This is the near half of a duck-shaped treat toy's body, with a wing, half the beak and a seat for a 41 mm eye; it closes on the far half at the middle plane, where that half's two 5.4 mm screw bosses end 14 and 12 mm beyond the plane, at x -73.5, z 70 and x 28, z 11.5 (datum: floor under the dome's axis, x towards the beak). Inside, it holds a gear case 14.8 mm from the plane by 7.4 mm spigots at x -54.5, z 30.3 and x 0, z 38, the first loaded with up to 22 N. It also carries a 90 mm collar and a hopper leg at height 61, lets a 15 mm pedal neck out at the rear and treats out under the beak, from a chute 34 mm wide that it holds, fits over the feet's domed top behind x -72, takes a screw up into their tongue at x -61, y -8 and a 12 mm stick-on pad at x 0, y -15 (this half lies at negative y), and shares a 15 by 14 mm label recess across the seam on the back; 100,000 a year, for indoor floors.

A visible, knocked-about skin with many inner seats suits injection-moulded ABS, 2 mm thick. The mould opens sideways from the middle plane, so collar hole, neck slot and mouth are all cut open to the seam, and the wing's underside rises outward by 1 degree to release.

Two tubes reach across the plane to the far bosses. Each ends in a 2 mm floor under the screw head, which leaves 6 mm of an 8 mm screw in the boss. A lip 0.95 mm thick and 1.5 mm high lines up stretches of the seam.

The spigots enter 7.6 mm sockets with walls 1.2 mm thick at the mouth; 22 N is little for them. Over some 33 mm of depth, draft thickens these walls to 1.9 mm where they meet the 2 mm skin, so sink rings are likely on the flank; a groove 0.6 mm deep in the skin's inner face round each root, not yet drawn, would lessen them. Three ribs in the head hold the chute. A 20 mm wide shelf at height 60.9 carries collar and hopper. The countersunk hole and the pad's seat face downward, across the mould's opening, so one moving core forms both. Behind the eye the wall steps inward, so that its recess doesn't thin the skin.

The model, in build123d:

```python
"""Near shell."""

import math
from functools import cache
from build123d import *

WALL = 2.0  # of the outer mouldings
THIN = 1.5  # of the inner mouldings
RIB = 1.2
DRAFT, FINE_DRAFT = 1.0, 0.6  # on walls; on ribs, bosses and bores
PLAY, LEAD_IN = 0.2, 0.3
SCREW_L = 8
SCREW_HEAD = 4.9
SCREW_CLEAR = 2.9
BODY_Z, BELLY_Z = 43, 1.4  # round about a level axis, flat underneath
RUMP_X, RUMP_R, HEAD_X, HEAD_R = -50.5, 49.5, 3.5, 50.5  # the two ball ends
LEG_R, LEG_FOOT, LEG_SLOPE, LEG_L = 17, (-112, -1.4), 44, 52  # the fairing that runs down to the feet
WING_ROOT_Y, WING_Z = 26, 3.4
WING_ROWS = [  # z, rear x, front x, reach in y
    (2, -54.5, 7.5, 61), (6, -54, 5.5, 60.5), (10, -53, 2.5, 59), (14, -51, -1.5, 56), (18, -47.5, -7, 51), (21, -44, -12, 45.5), (24, -39.5, -18, 39),
]
WING_PLAN = [(0, 0), (0.01, 0.38), (0.06, 0.75), (0.19, 0.94), (0.42, 1), (0.66, 0.88), (0.85, 0.6), (0.96, 0.29), (1, 0)]  # along, out
WING_LINE_W, WING_LINE_DEEP, WING_LINE_AT, WING_LINE_SLOPE = 1, 0.6, (-38, -54, 14.5), 3  # the groove round the wing's top
BEAK_AT, BEAK_AXES, BEAK_SLOPE = (49.5, 57), (13.5, 10.3), -50
BEAK_ROWS = [(0, 1, 0), (5, 0.95, 0.6), (9, 0.82, 2.2), (12.5, 0.65, 4.8), (15, 0.48, 8.6)]  # y, size, set-back
EYE_TURN = 31
EYE_CONE = 24
EYE_DEEP = 1.3
EYE_BEVEL = 15
EYE_PEG_D, EYE_PEG_X, EYE_PEG_Z, EYE_PEG_L = 2.2, 24, 10, 4
LABEL_ANGLES, LABEL_W, LABEL_DEEP = (137, 155), 14, 1.1  # the recess on the back
SLOT_W, SLOT_TOP, SLOT_X = 16.6, 49, -90  # for the pedal's neck
MOUTH_W, MOUTH_Z, MOUTH_R, MOUTH_X = 32, (14.5, 41), (4, 7), 36  # the outlet
CROSS_SCREWS, RECESS_D = [(-73.5, 70, 14), (28, 11.5, 12)], 5.2  # x, z, and the y at which the bosses meet
LIP_W, LIP_H, LIP_ARCS, LIP_BELLY_X = 0.95, 1.5, [(94, 131), (160, 169)], (-68, 40)
SHELF_L, SHELF_Y = 20, 35  # carries collar and hopper
BELLY_PAD_AT, BELLY_PAD_D, BELLY_PAD_H = (0, 15), 12, 2  # self-adhesive foot 12 x 2
HEEL_X = -72
PANEL_H = 0.6
FEET_PLAN = [(-155.5, 0, 8), (-160, 14, 20), (-152, 42, 18), (-138, 49.5, 12), (-130, 72, 18), (-99, 67, 32), (-60, 37, 0)]  # x, y, corner radius
INSTEP_X, INSTEP_Z, INSTEP_R = -136, 18, 470  # the top is a flat dome
TONGUE_Z = (3.65, 12.5)
TONGUE_SCREW = (-61, 8)
SUNK_Z = 1.75
MODULE = 1
PINION_TEETH = 10
SECTOR_TEETH = 100
AXLE_Z, CENTRES_SLOPE = 38, 8
CENTRES = MODULE * (PINION_TEETH + SECTOR_TEETH) / 2
PIVOT_X, PIVOT_Z = -CENTRES * math.cos(math.radians(CENTRES_SLOPE)), AXLE_Z - CENTRES * math.sin(math.radians(CENTRES_SLOPE))
PIVOT_D = 4
PIVOT_L = 40
AXLE_D = 2.5
AXLE_L = 30
NECK_EDGE = 3
CASE_Y = 14.8
SPIGOT_D = 7.4
PORT_W = 30
THROAT_X = 16.3
CHUTE_W = PORT_W + 4 * PLAY
CHUTE_WALL = 1.3
CHUTE_BED = [(THROAT_X, 61), (22.4, 47), (24, 36), (48, 11)]  # x, z
CHUTE_KEYS, CHUTE_KEY_L, CHUTE_REST = [(42.5, 26), (46, 44)], 12, (29, 44)  # x and z of the shells' ribs
COLLAR_R = 45.1
COLLAR_Z = 61
UP = (0, 0, 1)
NEAR = (0, -1, 0)
FAR = (0, 1, 0)
LOW = (Align.CENTER, Align.CENTER, Align.MIN)
THROUGH = 70  # a length that passes right through a piece
BODY_AXIS = Axis((0, 0, BODY_Z), (1, 0, 0))
PINS = [(PIVOT_X, PIVOT_Z, PIVOT_D, PIVOT_L), (0, AXLE_Z, AXLE_D, AXLE_L)]


def tan(degrees):
    return math.tan(math.radians(degrees))


def polar(r, degrees, centre=(0, 0)):
    return centre[0] + r * math.cos(math.radians(degrees)), centre[1] + r * math.sin(math.radians(degrees))


def post(base, way, length, d, draft=0.0):
    """A round boss or hole, d across at its base. Draft narrows it along the way."""
    plane = Plane(base, z_dir=way)
    return Solid.make_cone(d / 2, d / 2 - length * tan(draft), length, plane) if draft else Solid.make_cylinder(d / 2, length, plane)


def bar(base, way, length, wide, high, draft=0.0):
    """A rib or slot along Y or Z, wide in X and high in the third axis at its base. Draft narrows it along the way."""
    plane, less = Plane(base, x_dir=(1, 0, 0), z_dir=way), 2 * length * tan(draft)
    return Solid.make_loft([Wire.make_rect(wide, high, plane), Wire.make_rect(wide - less, high - less, plane.offset(length))], ruled=True)


def lead_in(base, way, d):
    """The chamfer at the mouth of a bore."""
    return post(base, way, 2 * LEAD_IN, d + 2 * LEAD_IN, 45)


def facing_up(sketch):
    face = sketch.face()
    return face if face.normal_at().Z > 0 else -face


def outline(corners, inset=0.0):
    """A face through corners (x, y, radius), drawn in by inset."""
    with BuildSketch() as sketch:
        with BuildLine():
            Polyline([c[:2] for c in corners], close=True)
        make_face()
        for x, y, radius in corners:
            if radius:
                fillet(sketch.vertices().sort_by_distance((x, y, 0))[0], radius)
        if inset:
            offset(amount=-inset, kind=Kind.INTERSECTION)
    return facing_up(sketch)


def ring_sector(r0, r1, start, end, centre=(0, 0)):
    with BuildSketch() as sketch:
        with BuildLine():
            CenterArc(centre, r1, start, end - start)
            CenterArc(centre, r0, start, end - start)
            Line(polar(r0, start, centre), polar(r1, start, centre))
            Line(polar(r0, end, centre), polar(r1, end, centre))
        make_face()
    return facing_up(sketch)


def revolved(profile):
    """A solid about Z through (r, z) corners."""
    with BuildPart() as part:
        with BuildSketch(Plane.XZ):
            Polygon(*profile, align=None)
        revolve(axis=Axis.Z)
    return part.part


@cache
def side_view(inset):
    """The outline of rump, barrel and head."""
    lean = 90 + math.degrees(math.asin((HEAD_R - RUMP_R) / (HEAD_X - RUMP_X)))
    rump, head = (RUMP_X, BODY_Z), (HEAD_X, BODY_Z)
    with BuildSketch() as sketch:
        with BuildLine():
            CenterArc(rump, RUMP_R - inset, lean, 360 - 2 * lean)
            CenterArc(head, HEAD_R - inset, -lean, 2 * lean)
            for side in (-1, 1):
                Line(polar(RUMP_R - inset, side * lean, rump), polar(HEAD_R - inset, side * lean, head))
        make_face()
    return sketch.sketch


@cache
def capsule(inset, arc=180):
    """Rump, barrel and head: the near half, or all round."""
    with BuildPart() as part:
        with BuildSketch(Plane.XZ):
            add(side_view(inset))
            split(bisect_by=Plane.XZ.offset(-BODY_Z), keep=Keep.BOTTOM if arc == 180 else Keep.TOP)
        revolve(axis=BODY_AXIS, revolution_arc=arc)
    return part.part


def underside(y, z):
    """A plane that rises outward by the draft."""
    return Plane((0, -y, z), x_dir=(1, 0, 0), z_dir=(0, tan(DRAFT), 1))


@cache
def wing(inset):
    last = len(WING_ROWS) - 1
    with BuildPart() as part:
        for k, row in enumerate(WING_ROWS):
            below, above = WING_ROWS[max(k - 1, 0)], WING_ROWS[min(k + 1, last)]
            rear, front, reach = (row[i] + way * inset * math.hypot(1, (above[i] - below[i]) / (above[0] - below[0])) for i, way in ((1, 1), (2, -1), (3, -1)))
            out = [(rear + (front - rear) * u, -WING_ROOT_Y - (reach - WING_ROOT_Y) * v) for u, v in WING_PLAN]
            buried = [(x, -WING_ROOT_Y - (y + WING_ROOT_Y) * 0.6) for x, y in out[-2:0:-1]]
            with BuildSketch(Plane.XY.offset(row[0])):
                with BuildLine():
                    Spline(buried[3:] + out + buried[:3], periodic=True)
                make_face()
        loft()
        split(bisect_by=underside(WING_ROOT_Y, WING_Z + inset))
    return part.part


@cache
def beak(inset):
    radial = math.degrees(math.atan2(BEAK_AT[1] - BODY_Z, BEAK_AT[0] - HEAD_X))
    with BuildPart() as part:
        for y, size, back in [(-y, s, b) for y, s, b in BEAK_ROWS[:0:-1]] + BEAK_ROWS:
            less = inset * (1 + back / 12)
            with BuildSketch(Plane.XZ.offset(y)):
                with Locations(polar(-back, radial, BEAK_AT)):
                    Ellipse(BEAK_AXES[1] * size - less, BEAK_AXES[0] * size - less, rotation=BEAK_SLOPE - 90)
        loft()
        split(bisect_by=Plane.XZ)
    return part.part


@cache
def skin(inset):
    """The near half of the duck as one solid, drawn in by inset."""
    slope = polar(1, LEG_SLOPE)
    with BuildPart() as leg:
        with BuildSketch(Plane((LEG_FOOT[0], 0, LEG_FOOT[1]), x_dir=FAR, z_dir=(slope[0], 0, slope[1]))):
            Circle(LEG_R - inset)
        extrude(amount=LEG_L)
        split(bisect_by=Plane.XZ)
    with BuildPart() as part:
        add(capsule(inset))
        add(leg.part)
        split(bisect_by=underside(0, BELLY_Z + inset))
        add(wing(inset))
        add(beak(inset))
    return part.part


@cache
def instep(lift):
    """All that lies under the domed top of the feet."""
    with BuildPart() as part:
        with Locations(Location((INSTEP_X, 0, INSTEP_Z - INSTEP_R), (90, 0, 0))):
            Sphere(INSTEP_R + lift)
        with Locations((INSTEP_X, 0, 0)):
            Box(3 * THROUGH, 3 * THROUGH, THROUGH, mode=Mode.INTERSECT)
    return part.part


def eye_disc(r0, r1, grow):
    """A round patch of the head between two radii, with a bevelled edge."""
    cone, way = 90 - EYE_CONE - math.degrees(grow / HEAD_R), polar(1, EYE_TURN - 90)
    inner, outer = (cone + math.degrees((HEAD_R - r) * tan(EYE_BEVEL) / HEAD_R) for r in (r0, r1))
    with BuildPart() as part:
        with BuildSketch(Plane.XZ):
            with BuildLine():
                CenterArc((0, 0), r0, inner, 90 - inner)
                CenterArc((0, 0), r1, outer, 90 - outer)
                Line(polar(r0, inner), polar(r1, outer))
                Line((0, r0), (0, r1))
            make_face()
        revolve(axis=Axis.Z)
    return part.part.moved(Plane((HEAD_X, 0, BODY_Z), x_dir=UP, z_dir=(*way, 0)).location)


def eye_pegs(d, beyond=0.0):
    y = math.sqrt((HEAD_R - EYE_DEEP / 2) ** 2 - (EYE_PEG_X - HEAD_X) ** 2 - EYE_PEG_Z**2)
    return [post((EYE_PEG_X, -y - beyond, BODY_Z + z), FAR, EYE_PEG_L + 2 * beyond, d) for z in (-EYE_PEG_Z, EYE_PEG_Z)]


@cache
def shell_openings():
    """Collar hole, pedal slot, mouth, heel cut-out and label recess: all are open to the seam."""
    with BuildPart() as collar:
        with Locations(Location((0, 0, COLLAR_Z), (0, 0, 90))):
            Cone(COLLAR_R + PLAY, collar_radius(COLLAR_Z + THROUGH) + PLAY, THROUGH, align=LOW)
    with BuildPart() as slot:
        with BuildSketch(Plane.YZ.offset(SLOT_X)):
            add(outline([(-SLOT_W / 2, 0, 0), (1, 0, 0), (1, SLOT_TOP + PLAY, 0), (-SLOT_W / 2, SLOT_TOP, NECK_EDGE)]))
        extrude(amount=-THROUGH)
    lean = MOUTH_W / 2 * tan(2 * DRAFT)
    with BuildPart() as mouth:
        with BuildSketch(Plane.YZ.offset(MOUTH_X)):
            add(outline([(-MOUTH_W / 2, MOUTH_Z[0] + lean, MOUTH_R[0]), (1, MOUTH_Z[0], 0), (1, MOUTH_Z[1], 0), (-MOUTH_W / 2, MOUTH_Z[1] - lean, MOUTH_R[1])]))
        extrude(amount=THROUGH)
    with BuildPart() as heel:
        add(instep(PANEL_H + PLAY))
        split(bisect_by=Plane((HEEL_X + PLAY, -FEET_PLAN[-1][1], 0), z_dir=(-1, tan(DRAFT), 0)))
    with BuildPart() as label:
        with BuildSketch(Plane.XZ):
            add(ring_sector(RUMP_R - LABEL_DEEP, RUMP_R + WALL, *LABEL_ANGLES, (RUMP_X, BODY_Z)))
        extrude(amount=LABEL_W / 2, taper=DRAFT)
    return [collar.part, slot.part, mouth.part, heel.part, label.part]


def belly_holes():
    """The countersunk hole for the feet's tongue, and the level seat of a pad."""
    head, clear, below = SCREW_HEAD / 2 + 0.05, SCREW_CLEAR / 2, -SCREW_L
    hole = revolved([(0, below), (head, below), (head, SUNK_Z - 0.05), (clear, SUNK_Z + SCREW_HEAD / 2 - clear), (clear, TONGUE_Z[0] + 1), (0, TONGUE_Z[0] + 1)])
    return [hole.moved(Pos(TONGUE_SCREW[0], -TONGUE_SCREW[1], 0)), post((BELLY_PAD_AT[0], -BELLY_PAD_AT[1], below), UP, BELLY_PAD_H - below, BELLY_PAD_D + 1)]


@cache
def shell_blank():
    """What both shells share, as the near one."""
    with BuildPart() as groove:
        with BuildSketch(Plane(WING_LINE_AT, x_dir=(1, 0, tan(WING_LINE_SLOPE)), z_dir=(-tan(WING_LINE_SLOPE), 0, 1))):
            Rectangle(2 * THROUGH, THROUGH / 2)
        extrude(amount=WING_LINE_W)
        add([wing(WING_LINE_DEEP), capsule(-1)], mode=Mode.SUBTRACT)
    with BuildPart() as ribs:
        # sockets for the gear case's spigots
        for x, z, _, _ in PINS:
            mouth = (x, -CASE_Y - PLAY, z)
            add(post(mouth, NEAR, HEAD_R, SPIGOT_D + PLAY + 2 * RIB, -FINE_DRAFT))
            add([post(mouth, NEAR, HEAD_R, SPIGOT_D + PLAY, FINE_DRAFT), lead_in(mouth, NEAR, SPIGOT_D + PLAY)], mode=Mode.SUBTRACT)
        # the chute lies on three ribs, two of which have a tooth that keys it
        for x, z in CHUTE_KEYS:
            tooth = (x + CHUTE_KEY_L / 2, -chute_half_width(x) - 2 * LEAD_IN, z)
            add([bar(tooth, NEAR, HEAD_R / 2, CHUTE_KEY_L, RIB, -FINE_DRAFT), bar(tooth, FAR, LEAD_IN, CHUTE_KEY_L, RIB, 45)])
        for x, z in [(x + CHUTE_KEY_L / 4, z) for x, z in CHUTE_KEYS] + [CHUTE_REST]:
            add(bar((x, -chute_half_width(x) - CHUTE_WALL - PLAY, z), NEAR, HEAD_R, CHUTE_KEY_L, THIN if x > CHUTE_REST[0] else RIB, -FINE_DRAFT))
        # the shelf under collar and hopper
        add(bar((0, -SHELF_Y, COLLAR_Z - (THIN + PLAY) / 2), NEAR, HEAD_R - SHELF_Y, SHELF_L, THIN, -FINE_DRAFT))
        # keeps the wall even behind the label recess
        with BuildSketch(Plane.XZ):
            add(ring_sector(RUMP_R - LABEL_DEEP - WALL + PLAY, RUMP_R, LABEL_ANGLES[0] - 2, LABEL_ANGLES[1] + 2, (RUMP_X, BODY_Z)))
        extrude(amount=LABEL_W, taper=-DRAFT)
        add(capsule(WALL - 0.3), mode=Mode.INTERSECT)
    with BuildPart() as part:
        add(skin(0))
        add([groove.part, skin(WALL)], mode=Mode.SUBTRACT)
        add(eye_disc(HEAD_R - EYE_DEEP - WALL, HEAD_R - WALL / 2, WALL))
        add(ribs.part)
        add(eye_disc(HEAD_R - EYE_DEEP, HEAD_R + 1, PLAY), mode=Mode.SUBTRACT)
        for hole in eye_pegs(EYE_PEG_D + PLAY, WALL) + shell_openings() + belly_holes():
            add(hole, mode=Mode.SUBTRACT)
    return part.part


def seam_band(outer, inner, more):
    """The stretches of the seam that carry the lip, between two depths under the skin."""
    with BuildSketch() as sketch:
        for inset, mode in ((outer, Mode.ADD), (inner, Mode.SUBTRACT)):
            with BuildSketch(mode=mode):
                add(side_view(inset))
                split(bisect_by=Plane.XZ.offset(-BELLY_Z - inset), keep=Keep.BOTTOM)
        with Locations((LIP_BELLY_X[0] - more, 0)):
            Rectangle(LIP_BELLY_X[1] - LIP_BELLY_X[0] + 2 * more, MOUTH_Z[0], align=Align.MIN, mode=Mode.INTERSECT)
        for start, end in LIP_ARCS:
            add(ring_sector(RUMP_R - inner, RUMP_R - outer, start - more, end + more, (RUMP_X, BODY_Z)))
    return sketch.sketch


def screw_recesses(grow=0.0):
    return [post((x, y - WALL + grow, z), NEAR, THROUGH, RECESS_D + 2 * grow, -FINE_DRAFT) for x, z, y in CROSS_SCREWS]


def chute_half_width(x):
    return CHUTE_W / 2 + (x - CHUTE_BED[0][0]) * tan(FINE_DRAFT)


def collar_radius(z):
    return COLLAR_R - (z - COLLAR_Z) * tan(FINE_DRAFT)


with BuildPart() as tubes:
    add([post((x, y, z), NEAR, THROUGH, RECESS_D + 2 * RIB, -FINE_DRAFT) for x, z, y in CROSS_SCREWS])
    add(capsule(WALL / 2, 360), mode=Mode.INTERSECT)
with BuildPart() as part:
    add(shell_blank())
    with BuildSketch(Plane.XZ):
        add(seam_band(WALL - LIP_W, WALL, 0))
    extrude(amount=LIP_H, dir=FAR)
    add(tubes.part)
    add(screw_recesses(), mode=Mode.SUBTRACT)
    add([post((x, y, z), NEAR, 2 * WALL, SCREW_CLEAR) for x, z, y in CROSS_SCREWS], mode=Mode.SUBTRACT)

result = part.part
```
